Please design the evaporator for a laboratory water chiller. It sits in an 8 L tank and takes 1.2 kW from water with up to 30% glycol. I want at least 0.12 m² of surface under water. Ice may form if the flow stops, and mustn't split anything.

From the cabinet's front left corner on the floor (x right, y back, z up, mm):
- Tank inside: x 27 to 289, y 98 to 460, floor z = 347.4. The machine stops at a water level of 421.
- Lid: z = 462 to 463.2. R134a enters at (253, 404) and leaves at (253, 154), through 9.7 mm holes. Fittings for 9.52 tube seat at z = 496.
- Two stays, 30 wide, hang from the lid at y = 299. Their outer faces, at x = 47.8 and 248.2, carry the evaporator.
- Keep the middle free for sensors and for an overflow pipe at (140, 370).

Design pressure 16 bar; 400 a year.

I use one bare tube, coiled in the open water, because ice can then grow outward without splitting a narrow passage. Stainless 304 stands the glycol and can be welded to lid and stays. The tube is 9.52 by 0.75, and at 16 bar its wall carries 1.6 × 8.02 / (2 × 0.75) = 9 MPa.

The coil is an oval that follows the long tank: 105 mm radius with 110 mm straights, which lie against the stays. Five turns give 5 × (2π × 105 + 220) = 4.4 m, or 0.13 m². The middle stays open for sensors and overflow pipe.

At 11 mm pitch the turns stand 64.5 mm high, from 351 to 416, so they are still covered when the machine stops at 421. A sixth turn would make 75.5 mm, more than the 73.6 between floor and that level.

Both ends turn up on a 30 mm radius, just over three diameters, which suits stainless. They rise 12 mm outside the turns.

The part in CadQuery (millimetres):

```python
"""Evaporator."""

import cadquery as cq

TUBE_38 = (9.52, 0.75)
COIL_X, COIL_Y, COIL_Z, COIL_R, COIL_STRAIGHT, COIL_PITCH, COIL_TURNS = 148, 279, 411, 105, 110, 11, 5
RISER_X, RISER_REACH, RISER_TOP, RISER_R = COIL_X + COIL_R, 125, 496, 30
COIL_OUT, COIL_IN = (RISER_X, COIL_Y - RISER_REACH, RISER_TOP), (RISER_X, COIL_Y + RISER_REACH, RISER_TOP)


def ring(plane, origin, d, wall):
    """Section of a tube, ready to extrude or sweep."""
    return cq.Workplane(plane, origin=origin).circle(d / 2).circle(d / 2 - wall)


def riser(top, end_y, z):
    """Tube from top down to z, then along y to end_y."""
    x, y, top_z = top
    way = 1 if end_y > y else -1
    path = (
        cq.Workplane("YZ", origin=(x, 0, 0))
        .moveTo(y, top_z)
        .lineTo(y, z + RISER_R)
        .tangentArcPoint((y + way * RISER_R, z), relative=False)
        .lineTo(end_y, z)
        .wire()
    )
    return ring("XY", top, *TUBE_38).sweep(path)


def wound(radius, pitch, d, wall):
    """Half a turn of tube, falling by half the pitch."""
    helix = cq.Wire.makeHelix(pitch, pitch / 2, radius)
    half = ring("XZ", (radius, 0, 0), d, wall).sweep(helix, isFrenet=True)
    return half.rotate((0, 0, 0), (1, 0, 0), 180)


front, low = COIL_Y - COIL_STRAIGHT / 2, COIL_Z - COIL_TURNS * COIL_PITCH

bow = wound(COIL_R, COIL_PITCH, *TUBE_38).translate((0, -COIL_STRAIGHT / 2, 0))
straight = ring("XZ", (-COIL_R, -COIL_STRAIGHT / 2, -COIL_PITCH / 2), *TUBE_38).extrude(-COIL_STRAIGHT)

coil = riser(COIL_IN, front, COIL_Z)
for i in range(2 * COIL_TURNS):
    for piece in (bow, straight):
        coil = coil.union(
            piece.rotate((0, 0, 0), (0, 0, 1), 180 * i).translate((COIL_X, COIL_Y, COIL_Z - i * COIL_PITCH / 2))
        )
coil = coil.union(riser(COIL_OUT, front, low))

result = coil
```
